A sliding PTFE ring seals the gap at each large joint by running on a turning rim. Something has to hold it forward, and that is your part.

Take z 0 at the PTFE ring's shoulder, with z pointing away from the rim. From z 0 to 1.6 the surface under your part is that ring, Ø114.4. Behind it is the housing's barrel, Ø113, up to a fixed step at z 5.4 that rises to Ø116.

The push should be about 0.15 N per millimetre of circumference and must survive 0.5 mm of tolerance or wear either way. Dust and splashes must not pass under it, and some gear grease may reach it. For service it is pulled off its seat by hand, over the Ø116 barrel, and goes back afterwards. Yearly need: 9,000.

Sealing, springing and stretching over the barrel all point to rubber, and the grease to NBR. A closed moulded ring has no joint to leak.

Both seats are gripped by making the ring 0.3 mm small a side: Ø112.4 on the Ø113 barrel and Ø113.8 on the Ø114.4 shoulder. Getting it over Ø116 stretches the bore by 3.2%, which fingers can do.

The push comes from length. The gap is 5.4 mm and the ring is 6.3 mm, so 0.9 mm must fold away. A solid ring squeezed by a seventh would push hard and change its force quickly with wear. The rear end is therefore a lip 0.85 mm thick that leans inward and bends against the step. With 0.9 mm of fold it still touches when the gap opens by 0.5 mm. The body in front of the lip is 1.3 mm thick over the PTFE ring and 2 mm just behind it, and keeps its shape. The force is to be measured on first mouldings.

The model, in build123d:

```python
"""Large flat ring. z points away from the rim and starts at the coupling face, 4.6 mm in front of the PTFE ring's shoulder."""

from build123d import *

RIM_H = 1.8
BARREL_END, RING_STEP = 5.6, 10  # from the coupling face: the gap for the spanner ends, and the seat that the cover ring slides back on
RING_WALL = 1.5  # PTFE cover ring
RING_BAND = 2.8  # its part that shows
FLAT_RING, FLAT_RING_T = 0.8, 2  # the rubber ring's seat on it, and that ring's body
LIP_T, LIP_FOLD = 0.85, 0.9  # its sprung lip


class Large:
    """Base, shoulder and elbow."""
    name = "Large"
    r, wall = 58, 3.2
    out, port = 68.35, 67.5  # coupling faces from the origin
    end, step = BARREL_END - out, RING_STEP - out
    port_floor = 24.5  # of the port's recess
    rim, rim_slant = 37.5, 22.3
    top, top_slant = 58.5, 12
    crown = ((0, 0), (0.28, 0.9), (0.54, 2), (0.76, 3.6), (0.9, 6), (0.975, 9.5), (1, 13.5))  # share of the height, inset
    screw, screws, screw_r, washer_d, washer_t, engaged = 4, 10, 51, 8, 0.8, 9.5  # coupling
    sink, washer_z, twist, pilot_r, pilot_h, boss_d = 2, 1, 10, 46, 8, 6.6  # the flange's seat under the coupling face and the washers' over it
    lock_back, lock_l = 5, 16  # the alignment screw bears about 320 N m, on top of the 210 that the ten screws hold by friction
    gear_r, gear_l, spline_r, spline_l, flex_r, race_r = 55, 24, 42.5, 10, 31.5, 44  # size 25 hat-type unit
    flange_screw_z, spline_z, gear_z, hat_t, shield_t = -72, -66, -32, 3, 3
    gear_screws, gear_screw_l, spline_screws, spline_screw_r, spline_screw_l = 12, 35, 12, 38.5, 25
    shaft_d, shaft_bore, bearing_d, bearing_w, seal_d, seal_w = 25, 16, 37, 7, 32, 4
    tail_d, tube_d, tube_bore, tube_bearing_d, lining_d, clip_t, groove_d = 20, 15, 12, 21, 28, 1.2, 19
    wave_d, wave_h, wave_free, wave_newtons = 28, 3.9, 7.5, 190
    # The clutch is shimmed to slip at 1.6 to 1.95 N m: 162 to 277 N m at the joint, where the load asks 102 and the gear bears 284 for a moment.
    plate_hole, bridges, bridge_r = 30, (-100, -60, -20), 24
    guard_angle, guard_w, bundle = -3, 19, 2.7
    bush_d, bush_h, throat, keyhole_angle = 11, 14, 9.5, 180
    stator_d, stack, coil, gap_d, rotor_bore, stator_rim, lead_pitch = 90, 21, 4.5, 70, 56, 2.2, 2.5
    slots = 24  # narrow tooth coils, whose short ends stay under the star wheel
    sleeve_wall, webs = 2.4, (141,)  # round the stator; a web shortens the die's blade between pillar and pin boss
    cup_r, cup_deep = 25, 16  # the hollow that keeps the rotor adapter light
    posts, post_r = (45, 135, 225, 315), 50.5
    ribs, pockets = (75, 90, 105, 255, 270, 285), ()
    pin_angle, pin_r, pin_wall = 148, 48, 2.2
    spokes, spoke_w, waist_w, root_r = 2, 8.6, 5.3, 10  # caught at full speed, a spoke takes the wheel's 0.16 J at 1040 MPa and puts 420 N on the pin
    head_angle, disc_r, reader_angle, magnet_r, lead_angle, grub_angle = 180, 33, 90, 16, -10, 213
    board_r, notches = 54, ((15, 48.5, 11), (-2, 46, 26))  # angle, radius and width of the ways for wires; the tie post stands in the first
    plugs = {"axis power": (-9, 40), "port power": (9, 40), "axis bus": (32, 47), "port bus": (24, 40), "motor": (-27, 46), "brake": (120, 47), "reader": (90, 45)}
    motor_nm, nm_per_amp = 1.6, 0.17  # a sine current's rms; the back EMF peaks at 44 V at full speed
    rated, peak = 108, 150  # the gear's limit for steady work; the motor would give 115, and the arm stretched out with its load asks 102


def section(points):
    """The face to revolve about z."""
    return Face(Wire.make_polygon([(r, 0, z) for r, z in points]))


def flat_ring_profile(j):
    """Under size, so that it seals on the barrel and the cover ring, and a sixth over length. Its lip folds in against the housing's step,
    presses the cover ring on the rim with 0.15 N a millimetre, and follows the 0.5 either way that the stack may stray or wear."""
    grip, band, top = 0.3, RIM_H + RING_BAND, RIM_H + RING_STEP - BARREL_END
    skirt, bore = j.r - FLAT_RING - grip, j.r - RING_WALL - grip
    outer, knee, tip = bore + FLAT_RING_T, RING_STEP - 0.7, RING_STEP + LIP_FOLD
    lip = [(outer, knee), (bore + 0.9, tip), (bore + 0.6, tip), (bore + 0.3, tip - 0.6), (outer - LIP_T, knee - 0.3), (outer - LIP_T, top + 1.3), (bore, top + 1)]
    return [(skirt, band), (outer, band), *lip, (bore, top), (skirt, top)]


profile = flat_ring_profile(Large)

with BuildPart() as piece:
    revolve(section(profile), Axis.Z)

result = piece.part
```
